Two battery packs ride inside the hull of an amphibious model car and must stay put when it hits a kerb, taken here as 30 g along their length. The lower pack measures 105 x 34 x 20 mm and weighs 170 g; the upper one, 105 x 34 x 15 mm and 110 g, lies on top of it. A hook-and-loop strap 20 mm wide and 1.5 mm thick goes round both, the holder sits on a flat laminate floor with 130 x 45 mm free, and the packs are lifted out upward for charging. The club builds one car a year.

The strap holds the packs down, but it can't stop the upper one from sliding lengthwise. Each end therefore needs a stop that reaches past the lower pack. I print the tray in PA12 as one piece, since a single one doesn't justify a mould.

The posts rise 32 mm above the tray's floor and cover 12 of the upper pack's 15 mm. They are 12 mm wide, and taper from 5 mm at the root to 2.5 mm. At 30 g the packs push with 32 and 50 N, about 22.5 and 5 mm above the post's root: 970 N mm, or 19 MPa in the 12 x 5 mm section.

Between the ends there is 0.3 mm to spare at each end of the packs. The floor is 4 mm thick, with a tunnel 22 mm wide and 2 mm high beneath it, so the strap passes under a tray that is bonded down. Two windows in the floor save material.

The model, in CadQuery:

```python
"""Battery tray."""

import cadquery as cq

DRIVE_PACK = (105, 34, 20)
TRAY_T = 4
TRAY_POST = (12, 5, 32)  # wide, thick at the root and high: one at each end stops both packs

(length, width, _), (post_w, post_t, post_h) = DRIVE_PACK, TRAY_POST
end = length / 2 + 0.3

tray = (
    cq.Workplane("XY")
    .box(2 * (end + post_t), width, TRAY_T + 5, centered=(True, True, False))
    .cut(cq.Workplane("XY", origin=(0, 0, TRAY_T)).rect(2 * end, 2 * width).extrude(5))
    .cut(cq.Workplane("XY").rect(2 * 11, 2 * width).extrude(TRAY_T - 2))  # the strap's tunnel
)

windows = (
    cq.Workplane("XY")
    .pushPoints([(s * (16 + 47) / 2, 0) for s in (1, -1)])
    .rect(47 - 16, width - 10)
    .extrude(TRAY_T)
)
tray = tray.cut(windows)

post = [(end, TRAY_T), (end + post_t, TRAY_T), (end + post_t, TRAY_T + 5), (end + 2.5, TRAY_T + post_h), (end, TRAY_T + post_h)]
for s in (1, -1):
    tray = tray.union(
        cq.Workplane("XZ")
        .polyline([(s * x, z) for x, z in post])
        .close()
        .extrude(post_w / 2, both=True)
    )

result = tray
```
